Each stop switch has two of these, 4,000 a year, to guide a spring-loaded detent pin through the wall of its outdoor housing and let a fitter set the spring from outside. Distances run from the cam's axis: the cam turns within 31.5 mm, the pin is 9.95 mm in diameter and reaches from 23 to 63 mm, lifting 6.2 mm, and the housing offers an M16 × 1.5 thread from about 36 mm out to a 21 mm spot face at 52.5. An M12 × 10 plug backs the spring with its inner face at 76 mm and must be able to go 3 mm further in, while the cam can push the pin sideways with 200 N at 29.5 mm.

Guiding the pin close to the cam matters most, because the side load acts beyond the guide. The sleeve's inner end therefore reaches to 32 mm, half a millimetre from the cam. The 10 mm bore then holds the seated pin over 31 mm, with the load only 2.5 mm outside it.

The shoulder seats on the spot face, and a 19.05 mm head stands out 33.5 mm. That length puts the plug flush with the end at its normal setting. The M12 thread is 13 mm deep, which gives the 3 mm of adjustment, and the plain bore runs on to 69.5 mm, just past the lifted pin's 69.2.

A 3 mm relief behind the shoulder lets the thread finish cleanly and leaves 1.85 mm of wall. The head is out in the rain, so the sleeve is stainless 303, which also turns well. It is threaded and reamed from bright bar, then tapped.

CAD program (CadQuery, mm):

```python
"""Detent sleeve. Z runs outward from the shoulder, which sits 52.5 mm from the cam's axis."""

import cadquery as cq

RELIEF_W = 3
SLEEVE_D, SLEEVE_OUT = 19.05, 33.5
SLEEVE_THREAD = 16
SLEEVE_IN = 20.5
SLEEVE_RELIEF = 13.7
PIN_BORE = 10
PLUG_D = 12
PLUG_PITCH = 1.75
PLUG_THREAD = 13


def tapped_hole(wp, d, pitch, depth):
    return wp.cboreHole(round(d - pitch, 1), d, depth, depth + 2 * pitch)


def turned(*outline):
    return cq.Workplane("XZ").polyline(outline).close().revolve(360, (0, 0), (0, 1))


SLEEVE = [(SLEEVE_THREAD - 2, -SLEEVE_IN), (SLEEVE_THREAD, 1 - SLEEVE_IN), (SLEEVE_THREAD, -RELIEF_W), (SLEEVE_RELIEF, -RELIEF_W), (SLEEVE_RELIEF, 0),
          (SLEEVE_D, 0), (SLEEVE_D, SLEEVE_OUT - 0.5), (SLEEVE_D - 1, SLEEVE_OUT)]

sleeve = turned((0, -SLEEVE_IN), *[(d / 2, z) for d, z in SLEEVE], (0, SLEEVE_OUT))
sleeve = sleeve.faces(">Z").workplane(origin=(0, 0, SLEEVE_OUT)).hole(PIN_BORE)
sleeve = tapped_hole(sleeve.faces(">Z").workplane(origin=(0, 0, SLEEVE_OUT)), PLUG_D, PLUG_PITCH, PLUG_THREAD)

result = sleeve
```
